Behind a small lid in a robot's rear shell, staff find a key panel. Something must hold this panel, a reserve battery and the shell itself. Datum: robot axis at the floor, y forward.

- It stands on a deck at z = 238, with M4 threads at (±24, −172).
- Its working face is at y = −187.5, looking rearward. The shell lies on it and is fixed by M4 screws from outside at x = ±52, z = 412.
- Key panel: M3 at x = ±29, z = 435. A lock 16 mm in diameter sticks out 10 mm behind the face, and the lead leaves downward.
- Battery, 54 × 106 × 19 mm: M3 at x = ±31, z = 320.
- The lid's two 6 mm magnets must hold on the face at x = ±24, z = 411.
- Keys are pressed with up to 50 N.
- Quantity: 2,000 a year.

The magnets decide the material: steel gives them something to hold, with no extra plates. An upright 3 mm sheet of S235 with one bent foot then carries everything. It is laser cut, bent and zinc plated.

The plate is 72 mm wide where it carries the battery, and widens to 124 mm at the top to reach the shell's screws. Those screws come from outside, so clinch nuts M4 are pressed into the back. The M3 screws go into tapped holes.

One slot, 18 × 60 mm, lets the lock's body through and leaves room below it for the lead. It stays clear of both magnets.

With no help from the shell, 50 N on a key at z = 435 bends the foot with 50 × 194 = 9.7 N m. At the foot's two screw holes that makes about 100 MPa, under half of the steel's yield.

CAD program (CadQuery, mm):

```python
"""Service bracket."""

import cadquery as cq

THIN_WALL = 2.5


def pair(x, *rest):
    return [(x, *rest), (-x, *rest)]


PLATE = 4
SHEET = 3
CLEAR = {3: 3.4, 4: 4.5, 5: 5.5, 6: 6.6}  # ISO 273 medium
CLINCH_HOLE = {3: 4.2, 4: 5.4, 5: 6.4}
DECK_Z = 234
DECK_TOP = DECK_Z + PLATE
POCKET_Y = -190
POCKET_SCREWS = pair(52, 412)
KEYPAD_Z = 435
SERVICE_Y, SERVICE_SCREWS, KEYPAD_SCREW_X = POCKET_Y + THIN_WALL, pair(24, -172), 29
RESERVE_Z, RESERVE_SCREW_X = 320, 31


def both_sides(half):
    return [*half, *[(-x, y) for x, y in reversed(half)]]


def holes(points, d):
    """Tools for round holes through the upright; a tapped hole is drawn at its thread's diameter."""
    return cq.Workplane("XZ").pushPoints(points).circle(d / 2).extrude(200)


# The bent sheet, with an inside radius of one thickness
sheet = (
    cq.Workplane("YZ")
    .polyline([
        (SERVICE_Y + 26, DECK_TOP),
        (SERVICE_Y, DECK_TOP),
        (SERVICE_Y, KEYPAD_Z + 20),
        (SERVICE_Y + SHEET, KEYPAD_Z + 20),
        (SERVICE_Y + SHEET, DECK_TOP + SHEET),
        (SERVICE_Y + 26, DECK_TOP + SHEET),
    ])
    .close()
    .extrude(70, both=True)
    .edges(cq.selectors.NearestToPointSelector((0, SERVICE_Y, DECK_TOP)))
    .fillet(2 * SHEET)
    .edges(cq.selectors.NearestToPointSelector((0, SERVICE_Y + SHEET, DECK_TOP + SHEET)))
    .fillet(SHEET)
)

outline = (
    cq.Workplane("XZ")
    .polyline(both_sides([(36, DECK_Z - 10), (36, 365), (62, 398), (62, KEYPAD_Z + 16)]))
    .close()
    .extrude(200)
    .edges("|Y")
    .fillet(5)
)

window = (
    cq.Workplane("XZ")
    .center(0, KEYPAD_Z - 21)
    .rect(18, 60)
    .extrude(200)
    .edges("|Y")
    .fillet(4)
)

service_holes = (
    cq.Workplane("XY", origin=(0, 0, DECK_TOP))
    .pushPoints(SERVICE_SCREWS)
    .circle(CLEAR[4] / 2)
    .extrude(SHEET)
)

result = (
    sheet.intersect(outline)
    .cut(window)
    .cut(holes(POCKET_SCREWS, CLINCH_HOLE[4]))
    .cut(holes(pair(KEYPAD_SCREW_X, KEYPAD_Z) + pair(RESERVE_SCREW_X, RESERVE_Z), 3))
    .cut(service_holes)
)
```
